Cover the underside of a hoist trolley that runs over patients' heads. Twenty a year; no tool over 3,000 euro.

Datum: the middle of the trolley's base plate, at its underside. The plate is 430 wide, 500 long and 8 thick.

- The machinery hangs down to 161 below. The lower rear corner of the winch's end plate stands 184 to the right of the middle, 237 behind it and 120 below. The lifting bar can rise to 180 below, and its edge to 169 when the rope is swung right over with the bar square across. The bar turns freely on its swivel.
- Track beams pass over the cover's ends, 10 above the datum.
- A bracket each side has its outer face 216 from the middle, leaning inward 3° toward the bottom. It has M4 threads 12 below the datum, at 130 and 5 behind the middle and 120 ahead.
- An 8 mm rope swings 20° fore and aft about a point 70 behind the middle and 58.5 below. Just above the bar it carries a sleeve, up to 18 across, which rises into the cover's floor.
- Three servo drives, 60 to 160 ahead of the middle, need air.

It carries only its own weight, and comes off for service.

At 20 a year a cover this size has to come off a cheap form, so it is vacuum formed from ABS with a 3.5 mm wall. Its 3° draft matches the brackets, and the flanks lie flat on them.

The rim is 440 x 510. It rises 7 above the datum, which covers all but 1 mm of the plate's edge and passes 3 under the track's beams. The shell is 173 deep: its floor lies 1.5 under the machinery and 14 above the lifting bar, or 3 when the rope is swung right over with the bar square across. But turned 15° on its swivel, the bar then rises to 163 below and strikes the floor, and turned endways it goes some 30 into the shell. The floor cannot go higher, so the lift must end 35 lower, by a sleeve 35 longer, which clears the bar however it is turned. To take the same patients, the track must then hang 35 higher. Lower edges are rounded 90 along the sides, 35 behind and 75 in front, which helps the sheet draw evenly. A radius of 100 along the sides would cut 0.2 into the corner of the winch's end plate; 90 clears that corner by 2.

At the floor the rope swings 39 each way, and half its sleeve takes 10 more, so the slot is 110 long and 40 wide, which leaves 6 at each end. Seven vents of 90 x 6 lie ahead of it, below and just behind the drives. Three screws a side hold the cover. The slot is closed round the rope, so for service the bar is let down first, and the cover comes down the rope and lies on it. It can be taken right away only once the rope's lower end is undone. Slots are routed, and holes drilled in a jig.

The part in CadQuery (millimetres):

```python
"""Housing."""

import math
import cadquery as cq

AHEAD = (0, 1, 0)
SIDES = (1, -1)  # right, left
CLEAR = {3: 3.4, 4: 4.5, 5: 5.5, 6: 6.6, 8: 9, 10: 11, 12: 13.5}  # ISO 273, medium
DRAFT = 3  # degrees, of the formed shell
HOUSING_W, HOUSING_L, HOUSING_H, HOUSING_RIM, HOUSING_WALL = 440, 510, 173, 7, 3.5
HOUSING_SIDE_R, HOUSING_REAR_R, HOUSING_FRONT_R = 90, 35, 75  # the sides' radius clears the winch's end plate by 2
HOUSING_SCREW_YS, HOUSING_SCREW_Z = (-130, -5, 120), -12
ROPE_Y = -70
ROPE_SLOT, VENT, VENT_YS = (110, 40), (90, 6), [25 + 16 * k for k in range(7)]


def sin(degrees):
    return math.sin(math.radians(degrees))


def cos(degrees):
    return math.cos(math.radians(degrees))


def tan(degrees):
    return math.tan(math.radians(degrees))


def on_flank(side, y, z):
    x = side * (HOUSING_W / 2 - (HOUSING_RIM - z) * tan(DRAFT))
    return cq.Plane(origin=(x, y, z), xDir=AHEAD, normal=(side * cos(DRAFT), 0, -sin(DRAFT)))


HOUSING_SCREWS = [on_flank(side, y, HOUSING_SCREW_Z) for side in SIDES for y in HOUSING_SCREW_YS]


def housing_body(inset=0.0, past=0.0):
    """The housing's skin, or the room that lies inset inside it and runs past its rim."""
    grow = 2 * (past * tan(DRAFT) - inset / cos(DRAFT))
    body = (
        cq.Workplane("XY", origin=(0, 0, HOUSING_RIM + past))
        .rect(HOUSING_W + grow, HOUSING_L + grow)
        .extrude(-(HOUSING_H - inset + past), taper=DRAFT)
        .edges("|Y")
        .edges("<Z")
        .fillet(HOUSING_SIDE_R - inset)
    )
    for way, radius in ((-1, HOUSING_REAR_R), (1, HOUSING_FRONT_R)):
        body = (
            body.edges()
            .filter(lambda e: way * e.Center().y > HOUSING_L / 2 - 25 and e.Center().z < 0)
            .fillet(radius - inset)
        )
    return body


housing = housing_body().cut(housing_body(HOUSING_WALL, 5))

floor = cq.Workplane("XY", origin=(0, 0, HOUSING_RIM - HOUSING_H - 1))
rope_slot = (
    floor.center(0, ROPE_Y)
    .rect(ROPE_SLOT[1], ROPE_SLOT[0])
    .extrude(10)
    .edges("|Z")
    .fillet(4)
)
vents = floor.pushPoints([(0, y) for y in VENT_YS]).slot2D(*VENT).extrude(10)
housing = housing.cut(rope_slot).cut(vents)

for place in HOUSING_SCREWS:
    housing = housing.cut(cq.Workplane(place).workplane(offset=1).circle(CLEAR[4] / 2).extrude(-10))

result = housing
```
